Each foot of an indoor exoskeleton ends in a flat aluminium plate that would slide and clatter on concrete. Design the layer between plate and floor.

- Plate: 300 × 155 mm, corners rounded to 3 mm, underside flat, with screw heads sunk flush.
- Left and right plates have the same outline.
- Load: up to 950 N of wearer and payload on one foot.
- It may add no more than 3 mm to the height.
- The edge must not catch when the foot is drawn along the floor.
- Two pieces a year.

Grip and quiet on concrete ask for rubber, and a flat plate needs nothing more than sheet. I use 2 mm, inside the height limit. Spread over the sole, 950 N is only about 0.02 MPa, so thickness isn't set by strength.

The outline matches the plate exactly, 300 × 155 mm with 3 mm corners, so no lip stands out to catch. There are no openings: the layer covers the flush screw heads and has its whole face for glue.

Having no holes, the piece has no hand. One cutting file serves both feet. It is laser cut, which needs no die for two pieces.

The part in build123d (millimetres):

```python
"""Rubber sole."""

from build123d import *

RIGHT = 1
FOOT_LENGTH = 300
FOOT_WIDTH = 155
FOOT_TOE = 8
FOOT_OUTER = 11
RUBBER = 2


def rounded(corners, radius):
    with BuildSketch() as outline:
        Polygon(*corners, align=None)
        fillet(outline.vertices(), radius)
    return outline.sketch


def foot_outline(side=RIGHT):
    inner, heel = FOOT_OUTER - FOOT_WIDTH, FOOT_LENGTH - FOOT_TOE
    return rounded([(x, side * y) for x, y in [(-FOOT_TOE, inner), (heel, inner), (heel, FOOT_OUTER), (-FOOT_TOE, FOOT_OUTER)][::side]], 3)


outline = foot_outline()
thickness = RUBBER
cut = ()
drilled = ()
reamed = ()
tapped = ()

with BuildPart() as part:
    with BuildSketch():
        add(outline)
        for x, y, d in (*cut, *drilled, *reamed, *tapped):
            with Locations((x, y)):
                Circle(d / 2, mode=Mode.SUBTRACT)
    extrude(amount=thickness)

result = part.part
```
